This cross piece closes the rear of a tracked mower's welded frame and rests it on both track units. x runs rearward, y right from the centre line, z up from the ground (mm).

- Main rails at y ±416, 8 thick, z 336 to 412, end at x 501 and join it.
- Hitch posts at y ±124, 50 wide, stand against the same plane. The hitch needs the top edge at z 400 out to y ±149.
- Track rails, y ±630 to ±645, end at x 462 and offer a step at z 277 to stand on.
- Drive boxes end at x 462: M12 bolts at y ±557 and ±598, z 327 and 390.
- Rear guard: M8 bolts at y ±192, z 408.
- A bumper carrier joins the rear face, a hood stay's lug the front face near y 5.
- The cutting deck, 1,172 wide, rises beneath to z 298.
- Worst load: 3.7 kN upward at one track rail.
- 250 a year, outdoors.

The neighbours end in two planes, x 501 in the middle and x 462 outside. One 8 mm S355 plate, laser-cut and joggled 39 mm forward at each end on the brake, meets both without a welded joint. The inside bend radius is 8 mm.

The lower edge is an arch. It lies at z 336 between the rails and at z 308 outside them, 10 mm over the raised deck. At y ±598 a leg goes down to the track rail's step, 12 mm clear of the deck's side.

The weakest place under the 3.7 kN is the end of the level edge in the top's notch, at y 149, where the plate is only 64 mm high. The main rails hold the plate 832 mm apart, and the load acts 221.5 mm outside the nearer one, so the far one holds against it with 3,700 × 221.5 / 832 = 985 N. From there the lever is 565 mm, so the stress is 985 × 565 / (8 × 64² / 6) = 102 MPa. Just outside the nearer rail, where the plate is 83 mm high and the lever 213 mm, it is 3,700 × 213 / (8 × 83² / 6) = 86 MPa. S355 leaves room for shocks.

The top is notched 19 mm deep across the hitch posts. Its lower corners have a 4 mm radius, so a notch only as wide as the posts, 298 mm, would lie at z 400 only out to y ±145, 4 mm short of the hitch's need on each side. The notch is therefore 306 mm wide, and level out to y ±149. The bolt holes are 13.5 mm for M12 and 9 mm for M8.

The part in CadQuery (millimetres):

```python
"""Rear member. Its ends are set forward, close the drive boxes and stand on the track rails, astride the deck."""

import cadquery as cq

SIDES = (-1, 1)  # left, right
CLEAR = {3: 3.4, 4: 4.5, 5: 5.5, 6: 6.6, 8: 9, 10: 11, 12: 13.5, 16: 17.5}  # clearance holes
TRACK_Y = 675
BEAM = 60
BEAM_Z = 247
PLATE_T = 8
RAIL_Y = 416
RAIL_BOTTOM = 336
TRACK_RAIL_T = 15  # carries the whole side load on a 55 degree cross slope
FRAME_REAR = 509
MEMBER_TOP = 419
NOTCH_Z, REAR_END_X, REAR_JOGGLE, REAR_END_BOTTOM = 400, 470, (468, 533), 308
OUTRIGGER_Y = TRACK_Y - BEAM / 2 - TRACK_RAIL_T  # inner face of the track rails
POST_Y = 124
POST_W = 50
NOTCH_R = 4  # the notch's lower corners, which lie outside the hitch posts
BOX_BOLTS = [(y, z) for y in (557, 598) for z in (327, 390)]
DECK_HALF = 586
GUARD_BOLT_Y = 192
GUARD_BOLT_Z = 408


def end_view(x=0):
    """Sketches in y and z."""
    return cq.Workplane("YZ", origin=(x, 0, 0))


def mirrored(half):
    """The whole outline from its half on the positive side of the first coordinate."""
    return half + [(-a, b) for a, b in half[::-1]]


def round_corners(body, points, radius):
    """Fillets the edges whose midpoints are given."""
    edges = [body.edges(cq.selectors.NearestToPointSelector(p)).val() for p in points]
    return body.newObject(edges).fillet(radius)


def bent_sheet(middle, t, r, bottom, top):
    """An upright sheet that is bent with inside radius r at each corner of its middle line."""
    line = [cq.Vector(*p) for p in middle]
    ways = [(b - a).normalized() for a, b in zip(line, line[1:])]
    left = [cq.Vector(-w.y, w.x) for w in ways]
    mitres = [left[0], *((a + b) * (1 / (1 + a.dot(b))) for a, b in zip(left, left[1:])), left[-1]]
    faces = {s: [(p + m * (s * t / 2)).toTuple()[:2] for p, m in zip(line, mitres)] for s in SIDES}
    sheet = (
        cq.Workplane("XY", origin=(0, 0, bottom))
        .polyline(faces[1] + faces[-1][::-1])
        .close()
        .extrude(top - bottom)
    )
    mid_z = (bottom + top) / 2
    for k in range(1, len(line) - 1):
        inner = 1 if ways[k - 1].cross(ways[k]).z > 0 else -1
        sheet = round_corners(sheet, [(*faces[inner][k], mid_z)], r)
        sheet = round_corners(sheet, [(*faces[-inner][k], mid_z)], r + t)
    return sheet


BEAM_TOP = BEAM_Z + BEAM / 2


def middle_notch(x):
    """Lowers a cross member's top edge across the hitch posts."""
    return (
        cq.Workplane("XY", origin=(x, 0, MEMBER_TOP))
        .box(2 * (PLATE_T + 1), 2 * (POST_Y + NOTCH_R) + POST_W, 2 * (MEMBER_TOP - NOTCH_Z))
        .edges("|X")
        .fillet(NOTCH_R)
    )


middle, ends, leg = FRAME_REAR - PLATE_T / 2, REAR_END_X - PLATE_T / 2, DECK_HALF + 12
half = [(middle, REAR_JOGGLE[0]), (ends, REAR_JOGGLE[1]), (ends, OUTRIGGER_Y + TRACK_RAIL_T)]
member = bent_sheet([(x, -y) for x, y in half[::-1]] + half, PLATE_T, PLATE_T, BEAM_TOP, MEMBER_TOP)

depth = REAR_END_X - PLATE_T - FRAME_REAR
arch_way = (
    end_view(FRAME_REAR)
    .polyline(mirrored([(leg, BEAM_TOP - 1), (leg, REAR_END_BOTTOM), (REAR_JOGGLE[0] - 16, REAR_END_BOTTOM), (RAIL_Y + 8, RAIL_BOTTOM)]))
    .close()
    .extrude(depth)
)
arch_way = round_corners(arch_way, [(FRAME_REAR + depth / 2, s * leg, REAR_END_BOTTOM) for s in SIDES], 10)
guard_holes = (
    end_view(FRAME_REAR)
    .pushPoints([(s * GUARD_BOLT_Y, GUARD_BOLT_Z) for s in SIDES])
    .circle(CLEAR[8] / 2)
    .extrude(depth)
)
box_holes = (
    end_view(FRAME_REAR)
    .pushPoints([(s * y, z) for y, z in BOX_BOLTS for s in SIDES])
    .circle(CLEAR[12] / 2)
    .extrude(depth)
)

result = member.cut(arch_way).cut(guard_holes).cut(box_holes).cut(middle_notch(FRAME_REAR))
```
